A 700 kg assembly cell rolls on six levelling castors, and this piece joins each one to the aluminium frame above it, which makes 180 a year. At its four corners the frame offers a face of 45 × 90 mm with two M8 threads, 45 mm apart on its long middle line and with nothing to screw into between them. Midway along the front and the back it offers the underside of a rail 45 mm wide, with two M8 hammer nuts in its slot, also 45 mm apart. The castor has an M12 stem 12 mm long, midway between the two threads, a collar 66 mm across round the stem, and stands 77.3 mm high. Each castor carries up to 250 kg and takes a sideways knock of 500 N at the floor when it meets a threshold.

The castor's single central stem has to meet two threads that lie 22.5 mm to each side. A flat steel plate bridges them: S235, 12.7 mm thick, cut by laser, drilled and tapped in a jig, tumbled and zinc-plated.

The thickness gives the M12 stem its full 12 mm of thread, one diameter, and keeps its end 0.7 mm short of the frame.

The 66 mm collar covers the places of the M8 screws, so these are countersunk flush. The collar then bears on the plate, and the weight passes straight up into the frame.

A 500 N knock at the floor acts 90 mm below the frame's face. Over half the plate's width each screw takes 500 × 90/21.5/2 = 1,050 N, which an M8 bears easily.

At 88 × 43 mm the plate stays 1 mm inside the frame's outline.

The part in CadQuery (millimetres):

```python
"""Castor plate."""

import cadquery as cq

CLEARANCE = {8: 9}
SUNK_HEAD = 2.24  # ISO 10642: head across, in diameters

P = 45  # the profiles' grid
CASTOR_PLATE = 12.7

w = 2 * P - 2
h = P - 2
thick = CASTOR_PLATE
corner = 3

result = (
    cq.Workplane("XY")
    .box(w, h, thick, centered=(True, True, False))
    .edges("|Z")
    .fillet(corner)
    # sunk holes, heads on the underside
    .faces("<Z")
    .workplane(origin=(0, 0, 0))
    .pushPoints([(-P / 2, 0), (P / 2, 0)])
    .cskHole(CLEARANCE[8], SUNK_HEAD * 8, 90)
    # M12 tapped through, at the thread's diameter
    .faces("<Z")
    .workplane(origin=(0, 0, 0))
    .hole(12)
)
```
